At the front of a small air cylinder, this part closes the bore and carries the seal and bush of a 4.76 mm rod. Measured inward from its outer face, it must seat on a step at 0.75 mm, between a 20 mm recess and the 19.05 mm bore, and a retaining ring whose lugs leave 12.6 mm clear holds it from outside; the piston comes to 6.65 mm, air enters through a 1 mm hole in the bore's wall centred at 5.65 mm, and outside, a moving plate comes within 3.5 mm. It takes a 17.5 x 1 mm O-ring, a U-cup of 4.76 x 7.94 x 2.4 mm and a bush 9 mm across and 4 mm long, and holds 7 bar, about 190 N, in 1,200 slides a year.

Seal, bush and bore must share one axis, so the spigot, seal pocket and bush seat are turned in one chucking from 6061-T6, then hard anodised. All the pockets open from the inner end: first the 9 mm bush seat, 4 mm deep, then the 7.94 mm seal pocket, 2.6 mm long. The pressed bush thus keeps the seal in.

Together the pockets are 6.6 mm deep, but the body of the part is only 6.25 mm long to stay clear of the piston. A nose 10.5 mm across and 1.3 mm long therefore stands out through the retaining ring and leaves 0.95 mm of metal in front of the seal.

The flange is 0.75 mm thick, to fill the space between step and ring. The O-ring groove has a 17.45 mm root, which squeezes the 1 mm cord by 20%. A 1.3 mm chamfer on the inner end lets air past from the hole in the wall.

CAD program (build123d, mm):

```python
"""Rod guide. Origin: the middle of the flange's outer face."""

from build123d import *

LEAD_IN = 0.3
BORE_D = 19.05
CUP_GROOVE_W = 2.6
FLANGE_D, FLANGE_T, SPIGOT_D = 19.85, 0.75, 18.97
O_GROOVE_D = 17.45
O_GROOVE_W = 1.4
GUIDE_L = 6.25
GUIDE_GROOVE_AT = 1.6
NOSE_D, NOSE_L, ROD_CLEAR_D = 10.5, 1.3, 5
GUIDE_CHAMFER = 1.3  # lets the air past from the front airway
BUSH_D = 9
BUSH_L = 4
ROD_SEAL_D = 7.94  # 5/16 inch
START = (Align.CENTER, Align.CENTER, Align.MIN)


def groove(root_d, start, width):
    """An outside groove round the Z axis."""
    with BuildSketch(Plane.XZ) as cut:
        with Locations((root_d / 2, start)):
            Rectangle(BORE_D, width, align=Align.MIN)
    return cut.sketch


with BuildPart() as guide:
    with Locations((0, 0, -NOSE_L)):
        Cylinder(NOSE_D / 2, NOSE_L, align=START)
    Cylinder(SPIGOT_D / 2, GUIDE_L, align=START)
    chamfer(guide.edges().sort_by(Axis.Z)[-1], GUIDE_CHAMFER)
    Cylinder(FLANGE_D / 2, FLANGE_T, align=START)
    revolve(groove(O_GROOVE_D, GUIDE_GROOVE_AT, O_GROOVE_W), Axis.Z, mode=Mode.SUBTRACT)
    with Locations((0, 0, GUIDE_L)):
        CounterSinkHole(BUSH_D / 2, BUSH_D / 2 + LEAD_IN, BUSH_L, 90)
        Hole(ROD_SEAL_D / 2, BUSH_L + CUP_GROOVE_W)
        Hole(ROD_CLEAR_D / 2, GUIDE_L + NOSE_L)

result = guide.part
```
